Two upright pins on a tug lift and pull a trolley. The arm holds them out behind a welded bracket. Datum: midway between the pin axes, at the arm's upper face.

1. Pins: at x ±140. Each has a spigot 50 across and 23 long, a flange 110 across that rests on the arm, and four M10 threads on an 82 circle, at 45 degrees.
2. The bracket's back plate, 324 wide, has its face 75 ahead of the pin axes. Two 20 mm gussets of S355 stand under the arm at x ±140; they are 67 deep for the first 25 from the back plate, then taper to 20 under the pin axes, where they end.
3. Loads: 23.5 kN down on each pin, a pull of 18.6 kN backward, and at full steering lock 75 kN forward on one pin and backward on the other. The pull and the forces at lock act 60 above the arm's upper face.
4. The machine's legs stand beside it, with inner faces at x ±345.

Make 60 a year; the arm works close to the floor, indoors.

At full lock the pins twist the arm in its own plane with 75 × 0.28 = 21 kN m. A flat plate on its face is stiff in just that direction. The arm is laser cut from 25 mm S355 and welded to back plate and gussets.

The root is 316 wide, 4 less than the back plate on each side, which leaves a ledge for the weld. The twist stresses it by 21,000,000 / (25 × 316² / 6) = 50 MPa. Behind the root the arm widens to 404, and its ends are rounded by 62 round the pins, 7 more than their flanges.

The forces at lock act 60 above the arm, so they tip the pins too. Against that the plate alone is weak, and the gussets stiffen it. The pin that is pulled backward bends the root by 75 × 84 + 23.5 × 75 = 8,060 N m, where 84 is the height of the force over the centroid of half the arm with its gusset. That section has 41,600 mm³ at the gusset's lower edge, which gives 194 MPa. The gussets taper, so the stress is higher at the front screws, 29 ahead of the pin axes. There the gusset is 47 deep and half the arm, less two screw holes, 180 wide; 75 × 79 + 23.5 × 29 = 6,610 N m on 26,600 mm³ gives 248 MPa. S355 of this thickness yields at 345. Over their last 25 the gussets lie under the open bores and are not joined to the plate. From there on the plate round the bores takes the tipping alone, and its stress must be worked out before the arm is cut.

The pin seats are bored to 50, since the spigots and not the screws should carry the side load. With 75 kN on 50 by 21 mm between the chamfers, the pressure is 71 MPa. Four 11 mm holes round each bore take M10 screws from below, and at 45 degrees their heads clear the gusset. A worn pin can be changed alone.

The model, in OpenSCAD:

```openscad
// Coupling arm. Here z = 0 is its underside; the brief's datum, on the upper face, is at z = 25.

$fn = 192;
eps = 0.01;

SIDES = [1, -1];
CLEAR_10 = 11;

DEPTH = 555;
PLATE = 25;
EDGE_BREAK = 0.3; // the cut outline is broken on both faces with a hand beveller, before welding and coating
CHANNEL = [190, 70, 20];
MAST_Y = DEPTH + CHANNEL[0] / 2;
CARRIAGE_HALF = 162;
CARRIAGE_Y = [DEPTH + 7, MAST_Y + 50];
COUPLING_FACE = CARRIAGE_Y[1] + PLATE;
COUPLING_SIZE = [2 * CARRIAGE_HALF, 200];
ARM_ROUND = 62;
CORNER_ROUND = 20;
HITCH_Y = 825;
HITCH_SPIGOT = 50;
HITCH_BOLT_CIRCLE = 41;
HITCHES = [for (s = SIDES) [s * 140, 0]]; // two pins hold the load square, so that tug and load steer as one

half = HITCHES[0][0] + ARM_ROUND;
root = COUPLING_FACE + PLATE - HITCH_Y;
root_half = COUPLING_SIZE[0] / 2 - 4;
shoulder = root + 36;

module arm_outline() {
    // distance from the shoulder corner to where its rounding meets the straight side
    turn = 90 - atan2(shoulder - root, half - root_half);
    reach = CORNER_ROUND * tan(turn / 2);

    hull() {
        polygon([[-root_half, root], [root_half, root], [0, 0]]);
        for (s = SIDES)
            translate([s * (half - CORNER_ROUND), shoulder + reach])
                circle(r = CORNER_ROUND);
        for (at = HITCHES)
            translate(at)
                circle(r = ARM_ROUND);
    }
}

// The convex outline as a plate, with its edges broken on both faces.
module arm_plate(edge = EDGE_BREAK) {
    hull() {
        linear_extrude(PLATE)
            offset(delta = -edge)
                arm_outline();
        translate([0, 0, edge])
            linear_extrude(PLATE - 2 * edge)
                arm_outline();
    }
}

// A through bore, with a lead-in at its upper mouth.
module bored(d, depth, lead_in = 1) {
    translate([0, 0, -eps])
        cylinder(h = depth + 2 * eps, d = d);
    translate([0, 0, depth - lead_in])
        cylinder(h = lead_in + eps, r1 = d / 2, r2 = d / 2 + lead_in + eps);
}

module hitch_bolts() {
    for (k = [0:3])
        rotate([0, 0, 45 + k * 90])
            translate([HITCH_BOLT_CIRCLE, 0, -eps])
                cylinder(h = PLATE + 2 * eps, d = CLEAR_10);
}

module coupling_arm() {
    difference() {
        arm_plate();
        for (at = HITCHES)
            translate(at) {
                bored(HITCH_SPIGOT, PLATE);
                hitch_bolts();
            }
    }
}

coupling_arm();
```
